In a drone's peristaltic spray pump, three rollers squeeze two hoses against a round track. Two of these carriers face each other, one at each end of the rollers, and turn them.

- Datum: the shaft's axis and the rotor's middle plane.
- Shaft: 8 mm, with a flat 3 mm from the axis; up to 0.8 N·m at 300 rpm.
- Rollers: 20 mm across, 29 mm long, on loose 5 mm pins 35 mm long. The pins stand 22.2 mm from the axis and must not creep out.
- Track radius: 35 mm.
- Hoses: 9 mm across, 6 mm to either side of the middle plane. They must not wander onto the rollers' coned ends.
- The housing's end walls stand 20 mm from the middle plane. Screw heads fill 1.7 mm of one side, out to a radius of 17 mm.
- Water, grease and crop chemicals.
- 12,000 a year.

Two identical carriers, welded hub to hub at the middle plane, need one mould and no screws. Glass-filled nylon is stiff enough to hold the pins and welds well. But an ultrasonic weld needs a ridge to melt, which a flat hub's end would lack. So one 0.6 mm high with a 60° tip runs round the +y half of the hub's end only, and meets the flat half of the other carrier. It stops 5° short at both ends, so that the two ridges don't run into each other.

A disc of 26.7 mm radius and 2.5 mm thickness carries three pin holes. They are closed outside by small domes, so the pins are shut in once the pair is welded. Holes only as deep as the disc would have their floors 35 mm apart and leave the pins no play; a standard 35 mm pin may measure 35.5 mm, and would hold the hubs 0.5 mm apart. So each hole goes 0.4 mm deeper, into its dome, and the floors lie 35.8 mm apart: that leaves a floor of 0.9 mm, and 0.3 mm of play for the longest pin. The shortest, of 34.5 mm, still reaches at least 1.6 mm into each carrier. Between the discs there are 30 mm for the 29 mm rollers.

The 14 mm hub has a flatted bore that slides on the shaft. A boss on the outside stands 2.1 mm proud. It rubs on the end wall before anything else does, keeps the disc off the screw heads and leaves the rotor 0.8 mm of float.

Between the rollers stand three fingers, which end 11 mm from the middle plane. With those opposite they leave 22 mm for hoses that take up 21. The fingers' arms reach to a radius of 32.7 mm and so clear the track.

The model, in FreeCAD:

```python
"""Roller carrier. Two of these, welded hub to hub, shut the three roller pins in; they slide on the shaft, and float between case and cover.
The origin is on the shaft's axis at the disc's outer face; the hub points up, and the rotor's middle plane is z = 17.5."""

import math
import FreeCAD as App
import Part
from FreeCAD import Vector

ROLLER_D = 20
ROLLER_ORBIT = 22.2
ROLLER_PIN = 5
PUMP_SHAFT = 8
PUMP_FLAT = 3
CARRIER_T, CARRIER_H, CARRIER_BOSS, CARRIER_RIM = 2.5, 17.5, 2.1, 4.5
GUIDE_GAP, GUIDE_SIZE, GUIDE_ARM = 22, (9, 2.5), 5  # the carriers' fingers stand this far apart, with both tubes between them
PIN_RELIEF = 0.4  # each pin's hole goes so far into its dome, as a 35 mm pin may measure 35.5
RIDGE_R, RIDGE_H, RIDGE_ARC = 5.45, 0.6, 170  # melts in the ultrasonic weld; its arc, in degrees, meets the flat half of the other hub
CARRIER_R, GUIDE_R = ROLLER_ORBIT + CARRIER_RIM, ROLLER_ORBIT + ROLLER_D / 2
ORIGIN, UP = Vector(0, 0, 0), Vector(0, 0, 1)


def tan(degrees):
    return math.tan(math.radians(degrees))


def oblong(width, height, radius, z):
    """A rectangular wire with rounded corners, centred on the z axis."""
    x, y = width / 2 - radius, height / 2 - radius
    centres = [(x, y), (-x, y), (-x, -y), (x, -y)]
    arcs = [Part.makeCircle(radius, Vector(cx, cy, z), UP, 90 * k, 90 * k + 90) for k, (cx, cy) in enumerate(centres)]
    edges = []
    for arc, following in zip(arcs, arcs[1:] + arcs[:1]):
        edges += [arc, Part.makeLine(arc.Vertexes[-1].Point, following.Vertexes[0].Point)]
    return Part.Wire(edges)


def drafted(width, height, radius, start, end, draft, edge=0):
    """An oblong raised from start to end, narrowing by draft; edge rounds its far end."""
    inset = abs(end - start) * tan(draft)
    far = oblong(width - 2 * inset, height - 2 * inset, radius - inset, end)
    solid = Part.makeLoft([oblong(width, height, radius, start), far], True, True)
    if edge:
        solid = solid.makeFillet(edge, [e for e in solid.Edges if abs(e.CenterOfMass.z - end) < 0.001])
    return solid


def peg(diameter, start, end, draft=1):
    """A boss that narrows from start to end."""
    length = abs(end - start)
    return Part.makeCone(diameter / 2, diameter / 2 - length * tan(draft), length, Vector(0, 0, start), Vector(0, 0, end - start))


def flatted(diameter, flat, z=0):
    """A round wire with one flat, which lies that far from the axis on +x."""
    angle = math.degrees(math.acos(2 * flat / diameter))
    arc = Part.makeCircle(diameter / 2, Vector(0, 0, z), UP, angle, 360 - angle)
    return Part.Wire([arc, Part.makeLine(arc.Vertexes[-1].Point, arc.Vertexes[0].Point)])


def polar(shape, radius, start=0):
    """Three copies of a shape, evenly spaced round the z axis."""
    moved = shape.translated(Vector(radius, 0, 0))
    return [moved.rotated(ORIGIN, UP, start + 120 * k) for k in range(3)]


disc = Part.makeCylinder(CARRIER_R, CARRIER_T)

# a finger ahead of each roller keeps the tubes off its coned ends
guide_orbit = GUIDE_R - GUIDE_SIZE[0] / 2
arms = polar(drafted(GUIDE_SIZE[0] + 1, GUIDE_ARM, 2, CARRIER_T, 0, 1), guide_orbit, 60)
fingers = polar(drafted(*GUIDE_SIZE, 1.2, CARRIER_T, CARRIER_H - GUIDE_GAP / 2, 1, edge=1), guide_orbit, 60)

hub = peg(PUMP_SHAFT + 6, CARRIER_T, CARRIER_H)
boss = peg(PUMP_SHAFT + 6, 0, -CARRIER_BOSS, 3)

bore = flatted(PUMP_SHAFT + 0.04, PUMP_FLAT + 0.02)
widening = CARRIER_H * tan(0.5)
bore_top = flatted(PUMP_SHAFT + 0.04 + 2 * widening, PUMP_FLAT + 0.02 + widening, CARRIER_H)
lower_bore = Part.Face(bore).extrude(Vector(0, 0, -CARRIER_BOSS))
upper_bore = Part.makeLoft([bore, bore_top], True, True)

ridge = Part.Face(Part.makePolygon([
    Vector(RIDGE_R - RIDGE_H * tan(30), 0, CARRIER_H),
    Vector(RIDGE_R + RIDGE_H * tan(30), 0, CARRIER_H),
    Vector(RIDGE_R, 0, CARRIER_H + RIDGE_H),
    Vector(RIDGE_R - RIDGE_H * tan(30), 0, CARRIER_H),
]))
ridge = ridge.revolve(ORIGIN, UP, RIDGE_ARC).rotated(ORIGIN, UP, 90 - RIDGE_ARC / 2)

domes = polar(peg(ROLLER_PIN + 3, 0, -1.3, 5), ROLLER_ORBIT)
pins = polar(Part.makeCylinder((ROLLER_PIN + 0.02) / 2, CARRIER_T + PIN_RELIEF, Vector(0, 0, -PIN_RELIEF)), ROLLER_ORBIT)

carrier = disc.multiFuse(arms + fingers + [hub, boss, ridge] + domes).removeSplitter()
for tool in [lower_bore, upper_bore] + pins:
    carrier = carrier.cut(tool)

result = carrier
Part.show(result)
```
